- Shuts the front of a gripper's cam chamber, keeping dirt out and grease in. It carries no drive load.
- Origin: gripper axis, on the floor of the cover's seat.
- Seat: 54 mm across, 1 mm deep. Nothing may stand above the body's front.
- Two jaw necks, 11.96 mm wide, pass through along X. Their inner ends move between 15 and 23 mm from the axis, and they run out past the seat's rim. Under the cover each jaw has a tongue that still reaches in to 14.5 mm when open.
- The cam below comes up to 0.2 mm under the seat.
- Two M3 countersunk screws at (16, -16) and (-16, 16), heads 5.5 mm across and 1.65 high. The body is countersunk to 5 mm there.
- Exposed to chips and wiping; 1,500 a year.

A flat plate in a 1 mm seat is sheet work: 304 stainless, laser-cut, countersunk in a jig and polished. It resists chips and wiping without a coating that could wear off.

The disc is 53.7 mm across, 0.3 under the seat. Each notch is 12.6 mm wide, which leaves 0.32 mm on either side of the neck. It starts 14 mm from the axis, 1 mm short of the closed jaw, with R1 corners. With the jaw open, the tongue below leaves a 0.5 mm slit at the notch's inner end.

The screw heads are taller than the sheet. So the holes are 4.7 mm rather than a normal M3 clearance, countersunk at 90° to 6.3 mm. The cone bears on the sheet, its tip passes into the body's countersink, and the head ends flush.

The part in CadQuery (millimetres):

```python
"""Face cover."""

import cadquery as cq

NECK_W = 12  # nominal width of the jaws' necks
SEAT_D = 54
COVER_T = 1
COVER_D = SEAT_D - 0.3
NOTCH_W, NOTCH_X, NOTCH_R = NECK_W + 0.6, 14, 1
SCREW_SQUARE = 32
SCREWS = [(i * SCREW_SQUARE / 2, -i * SCREW_SQUARE / 2) for i in (1, -1)]
COVER_HOLE, COVER_SINK = 4.7, 6.3  # takes an ISO 7046 head flush

notches = (
    cq.Workplane("XY")
    .pushPoints([(i * (NOTCH_X + COVER_D / 2), 0) for i in (1, -1)])
    .rect(COVER_D, NOTCH_W)
    .extrude(COVER_T)
    .edges("|Z")
    .fillet(NOTCH_R)
)

cover = (
    cq.Workplane("XY")
    .circle(COVER_D / 2)
    .extrude(COVER_T)
    .cut(notches)
    .faces(">Z")
    .workplane(origin=(0, 0, COVER_T))
    .pushPoints(SCREWS)
    .cskHole(COVER_HOLE, COVER_SINK, 90)
)

result = cover
```
